A drain valve with a hand lever is mounted through a thin side panel, and the panel flexes when someone turns or leans on the lever. This part backs the panel up from inside.

Datum: the valve's axis.
- Panel: aluminium, 2 mm thick, flat.
- Valve: a threaded neck 15.8 mm across and 12 mm long goes through this part and the panel. A nut 5 mm high outside clamps the stack against the valve's body.
- Inside the panel, another fitting's hexagon, 22 mm over corners, sits 111 mm straight below the axis. A frame post starts 110 mm in front of it.
- The lever takes 0.5 N m to turn; allow for a careless push of 50 N.
- Alcohol may drip on it. Service staff reach past it.
- Quantity: 40 a year.

The panel needs stiffness round the valve, spread over a wide area. A flat plate behind it does that, but not if the valve's own nut alone holds it. The nut grips only the plate's middle: when someone pushes the lever inward, the panel bows away from the plate's edges and is no stiffer than without it. Before the valve is fitted, the plate is therefore glued to the panel over its whole face, with epoxy on roughened, degreased metal; it then needs no other screws. Any paint on the panel is sanded off there first, or the bond is only as strong as the paint. A greased 16 mm pin through both holes keeps them in line while the epoxy sets, so that the neck still passes.

I choose 2 mm 304 sheet. Steel is nearly three times as stiff as aluminium, so panel and plate, glued so that they bend together, resist bending at least 3.8 times as well as the panel alone. The stack is then 4 mm, and with the 5 mm nut it uses 9 of the neck's 12 mm. Stainless needs no paint where alcohol drips.

The plate is 150 mm high and 156 mm wide, and its middle lies 17 mm below the valve. It ends 92 mm below the axis, 8 mm short of the other fitting's hexagon, and 78 mm in front, well clear of the post. The hole is 16.2 mm, 0.4 mm larger than the neck.

It is laser-cut in one pass. The corners have a 3 mm radius and the edges are tumbled, because hands pass it during service.

CAD program (build123d, mm):

```python
"""Valve plate, glued to the panel over its whole outer face. The origin is on the valve's axis, at the face against its body; x points down and z out through the panel."""

from build123d import *

UP = (0, 0, 1)
ORIGIN = (0, 0, 0)


def at(origin, z=UP, x=None):
    """The place of a piece whose own z and x point along z and x."""
    return Location(Plane(origin, x_dir=x, z_dir=z))


NECK_HOLE = 16.2
PANEL_T = 2
PLATE_CORNER = 3
VALVE_PLATE_H, VALVE_PLATE_W, VALVE_PLATE_DROP = 150, 156, 17


def rod(d, length, start=ORIGIN, along=UP, mode=Mode.ADD):
    with Locations(at(start, along)):
        Cylinder(d / 2, length, align=(Align.CENTER, Align.CENTER, Align.MIN), mode=mode)


def bore(d, depth, start=ORIGIN, along=UP):
    rod(d, depth, start, along, Mode.SUBTRACT)


def slab(width, length, radius, zs, middle=(0, 0), mode=Mode.ADD):
    with BuildSketch(Plane((*middle, zs[0]))) as outline:
        RectangleRounded(width, length, radius)
    extrude(outline.sketch, zs[1] - zs[0], mode=mode)


with BuildPart() as part:
    slab(VALVE_PLATE_H, VALVE_PLATE_W, PLATE_CORNER, (0, PANEL_T), (VALVE_PLATE_DROP, 0))
    bore(NECK_HOLE, PANEL_T)

result = part.part
```
